Last link of a 20 kg robot arm: it joins the wrist's output to the customer's tool. 300 a year.

z = 0 is the root of the wrist's spigot, z toward the tool. The wrist's housing, which doesn't turn with the spigot, ends 1 mm short of z = 0.

- Wrist output: a spigot 89.9 mm across and 12 mm long, with an O-ring at its tip. It has twelve M3 radial threads at z = 4.9, 30° apart, the first at 15°. A 3 mm dowel hole in its tip lies at radius 40.5 mm, 180°.
- Tool face: ISO 9409-1-50-4-M6, its pin at 0°, at most 60 mm from z = 0.
- A tool socket with an M10 x 1 thread and a 13 mm sealing collar looks out sideways at 0°. Its wires come through the wrist's middle and need an M4-screwed clip inside.
- The light ring, a plain band of pale silicone 10 mm wide and 1.5 mm thick, lies flush round the outside. It has no lamp and no wires. A like band covers the M3 screws.

Load: 240 N from carton and gripper, and 105 N m of twist in a stop.

It is a round cup: open to the wrist, closed toward the tool. I turn it from 6061-T6 bar in two set-ups, 100 mm across and 52 mm long, then mill and drill it.

The open end has a 90 mm bore, 12 mm deep, and the spigot's tip seats its O-ring on the shoulder. The M3 countersinks lie at z = 5, 0.1 mm past the threads, so tightening pulls the flange onto the spigot. In a stop each screw takes 105 / 0.045 / 12 = 194 N.

Inside is a 75 mm wide room for the wires, with an M4 thread in its floor for the clip. The floor is 18 mm thick, so the M6 holes, with 12 mm of thread, stay blind and dust can't get in. The 31.5 mm recess is 6 mm deep.

A flat milled in the side seats the socket's collar. Two rebates, 10 mm wide and 1.5 mm deep, take the light ring and the band.

The part in build123d (millimetres):

```python
"""Tool flange. z = 0 is its open end, as in the brief, but here z points to the wrist: the tool's face lies at z = -52."""

from types import SimpleNamespace
from build123d import *

PITCH = {2: 0.4, 3: 0.5, 4: 0.7, 5: 0.8, 6: 1, 8: 1.25, 10: 1.5, 12: 1.75, 16: 2}
CLEAR = {2: 2.4, 3: 3.4, 4: 4.5, 5: 5.5, 6: 6.6, 8: 9, 10: 11, 12: 13.5, 16: 17.5}
SUNK_HEAD = 2.24  # ISO 10642, in diameters
LEAD_IN = 0.5
FLANGE_OUT = 150
SEAM = 1  # running gap at each joint
BAND_T, SINK = 1.5, 0.3  # seam band; the radial screws lie this far under its seat
BEARING_W = 7
CAN_WALL = 9
PILOT_H = 2
CAN_LIP = 1.5
WAVE_GAP = 2
RING_H = 5
RING_PILOT = 1
PILLAR_H = 15
TUBE_BEARING_W = 4
WRIST_BOARD = SimpleNamespace(
    name="Wrist drive board", d=70, hole=12, pillar_pcd=44, notches=((0, 26.5, 7), (90, 29, 5), (270, 29, 6)),
    sockets={"J1": (21.5, -12), "J2": (21.5, 12), "J3": (20, 0), "J4": (2, 22), "J5": (0, -22), "J6": (13.5, 0), "J7": (19, -20.5), "J8": (19, 20.5)},
    plugs=(18, 17, 8, 17), pegs=(), bus_d=4, clip_angle=13, rim=("J1", "J7"), middle=("J2", "J8"))
TIE_EAR = (11, 2)
TIE_SCREW = (4, 10)
TOOL_TIE_X = 18


def joint_size(**sizes):
    """Sizes of the wrist's joint. The heights worked out here count from the mouth of the joint's housing into the joint, and this part uses none of them."""
    j = SimpleNamespace(**sizes)
    j.r = j.d / 2
    j.back = j.seat + j.body_l  # back of the reducer
    j.stack0 = j.back + PILOT_H + 1 + j.winding
    j.stack1 = j.stack0 + j.stack
    j.wall0 = j.stack1 + j.winding + 1
    j.can_end = j.wall0 + CAN_WALL
    j.bearing_z = j.can_end - CAN_LIP - WAVE_GAP - BEARING_W
    j.sleeve_end = j.back + j.can_seat
    j.brake_end = j.can_end + j.brake_l
    j.ring_z = j.brake_end + 1  # of the motor's encoder ring
    j.shaft_end = j.ring_z + RING_PILOT
    j.tube_collar = j.ring_z + RING_H + 1  # the shoulder of the output's ring
    j.tube_end = j.tube_collar + RING_H
    j.tube_seat = j.stack1 - 2 - TUBE_BEARING_W
    j.board_z = j.brake_end + PILLAR_H
    j.hub_d = j.bearing[0] - 1
    j.ring_end = j.seat + 3 * j.flange_m + 2  # the thick ring that takes the reducer's screws
    return j


SMALL = joint_size(
    name="Small", d=100, wall=3.5, mouth=97, neck=68, throat=5, heel=64, band=10,
    cap_pcd=84, cap_screw=(3, 10), lug=(9, 7), well=6,
    spigot_d=90, spigot_l=12, radial_screw=(3, 10), radials=12, ledge=(37.5, 4.5), dowel=(3, 8, 40.5),
    gear=20, ratio=100, flange_d=94, flange_t=7, seat=12, flange_pcd=88, flange_m=3, flange_screw=12, body_d=80, body_l=22, can_seat=12,
    out_d=62, pilot=3, web=6, out_pcd=50, out_screw=(4, 12), in_d=39, in_pcd=33, in_screw=(3, 25), in_bore=21,
    stator_d=68, stack=18, winding=5, gap_d=51, rotor_bore=41, tie_pcd=74, tie_screw=(3, 45), lead_r=29, lead_hole=5,
    bearing=(25, 37), brake_d=52, brake_l=15, brake_pcd=44, brake_screw=(3, 20), ring_d=34, tube=(15, 12, 14), tube_bearing=(15, 21), board=WRIST_BOARD,
    motor="0.85 N m, 3000 rpm", brake_nm=1, rated=60, peak=105, speed=180, grams=(720, 220, 130, 260, 90, 150, 15),
    phases=("AWG20", 5, ((3,), (2,), (1,))), brake_amps=0.35, leads=(80, 55, 50))
TOOL_L = FLANGE_OUT - SMALL.mouth - SEAM
TOOL_BOSS, TOOL_BOSS_H, TOOL_PILOT, TOOL_PCD, TOOL_PIN = 63, 4, 31.5, 50, 6
TOOL_THREAD, TOOL_PIN_HOLE = 12, 8  # depths
TOOL_RING_Z, TOOL_ROOM, TOOL_FLOOR, TOOL_SOCKET_Z = 29, 2 * SMALL.ledge[0], 18, 20
UP = (Align.CENTER, Align.CENTER, Align.MIN)


def outline(points, plane=Plane.XY):
    """A face through points; a point in a list of its own is the middle of an arc."""
    with BuildSketch(plane) as sketch:
        with BuildLine():
            ring = [*points, points[0]]
            for k, point in enumerate(ring[:-1]):
                if isinstance(point, list):
                    ThreePointArc(ring[k - 1], point[0], ring[k + 1])
                elif not isinstance(ring[k + 1], list):
                    Line(point, ring[k + 1])
        make_face()
    return sketch.sketch


def half_section(points):
    return outline(points, Plane.XZ)


def under(z):
    """A face at z that looks down."""
    return Location((0, 0, z), (180, 0, 0))


def radial_places(j, z, r=None):
    """Seats of the radial screws of a neck, z pointing out."""
    r = r or j.r - BAND_T - SINK
    return [Rot(0, 0, 360 * (k + 0.5) / j.radials) * Pos(r, 0, z) * Rot(0, 90, 0) for k in range(j.radials)]


class TappedHole(BasePartObject):
    """A blind thread of size m into -z; its core hole goes two pitches further and ends in the drill's point."""

    def __init__(self, m, depth):
        core, bottom = (m - PITCH[m]) / 2, depth + 2 * PITCH[m]
        section = half_section([(0, 0), (0, -bottom - 0.6 * core), (core, -bottom), (core, -depth), (m / 2, -depth), (m / 2, 0)])
        super().__init__(Solid.revolve(section.face(), 360, Axis.Z), mode=Mode.SUBTRACT)


class SunkHole(BasePartObject):
    """The seat and clearance hole of a countersunk screw whose head lies at z = 0."""

    def __init__(self, m, depth):
        head, hole = SUNK_HEAD * m / 2, CLEAR[m] / 2
        section = half_section([(0, 2), (0, -depth), (hole, -depth), (hole, hole - head), (head + 2 * SINK, 2 * SINK), (head + 2 * SINK, 2)])
        super().__init__(Solid.revolve(section.face(), 360, Axis.Z), mode=Mode.SUBTRACT)


class Bore(BasePartObject):
    """A plain hole from z = 0 into -z."""

    def __init__(self, d, depth):
        super().__init__(Solid.make_cylinder(d / 2, depth, Plane.XY.offset(-depth)), mode=Mode.SUBTRACT)


class PinHole(BasePartObject):
    """A blind reamed hole into -z that ends in the drill's point."""

    def __init__(self, d, depth):
        section = half_section([(0, 0), (0, -depth - 0.3 * d), (d / 2, -depth), (d / 2, 0)])
        super().__init__(Solid.revolve(section.face(), 360, Axis.Z), mode=Mode.SUBTRACT)


def neck_section(j, length, inner):
    """A neck that ends at z = 0: the band's rebate outside, the spigot's bore and shoulder inside."""
    bore, seat = j.spigot_d / 2, j.r - BAND_T
    return [(inner, -length), (j.r, -length), (j.r, -j.band), (seat, -j.band), (seat, 0), (bore + LEAD_IN, 0), (bore, -LEAD_IN), (bore, -j.spigot_l), (inner, -j.spigot_l)]


def dowel_seat(j):
    """On the shoulder of a neck."""
    return Pos(-j.dowel[2], 0, -j.spigot_l)


def dowel_depth(j):
    return j.dowel[1] / 2 + 1


def tool_flange_section():
    j, face, floor = SMALL, -TOOL_L, TOOL_FLOOR - TOOL_L
    neck = neck_section(j, 0, TOOL_ROOM / 2)[2:]
    return [(0, face + 6), (TOOL_PILOT / 2, face + 6), (TOOL_PILOT / 2, face + LEAD_IN), (TOOL_PILOT / 2 + LEAD_IN, face), (TOOL_BOSS / 2 - LEAD_IN, face), (TOOL_BOSS / 2, face + LEAD_IN),
            (TOOL_BOSS / 2, face + TOOL_BOSS_H), (j.r - 2, face + TOOL_BOSS_H), (j.r, face + TOOL_BOSS_H + 2), (j.r, -TOOL_RING_Z - j.band), (j.r - BAND_T, -TOOL_RING_Z - j.band),
            (j.r - BAND_T, -TOOL_RING_Z), (j.r, -TOOL_RING_Z), *neck, (TOOL_ROOM / 2, floor), (0, floor)]


def tool_socket_frame():
    return Pos(SMALL.r - 1, 0, -TOOL_SOCKET_Z) * Rot(0, 90, 0)


def tool_tie_seat():
    return Pos(TOOL_TIE_X, 0, TOOL_FLOOR - TOOL_L)


with BuildPart() as flange:
    revolve(half_section(tool_flange_section()), Axis.Z)
    with Locations(under(-TOOL_L)):
        with PolarLocations(TOOL_PCD / 2, 4, 45):
            TappedHole(6, TOOL_THREAD)
        with Locations((TOOL_PCD / 2, 0)):
            PinHole(TOOL_PIN, TOOL_PIN_HOLE)
    with Locations(*radial_places(SMALL, -SMALL.band / 2)):
        SunkHole(SMALL.radial_screw[0], SMALL.r - SMALL.spigot_d / 2)
    with Locations(tool_socket_frame()):  # seat and thread of the tool socket
        Cylinder(7, 2, align=UP, mode=Mode.SUBTRACT)
        Bore(10, 13)
    with Locations(dowel_seat(SMALL)):
        PinHole(SMALL.dowel[0], dowel_depth(SMALL))
    with Locations(tool_tie_seat() * Pos(0, TIE_EAR[0])):
        TappedHole(*TIE_SCREW)

result = flange.part
```
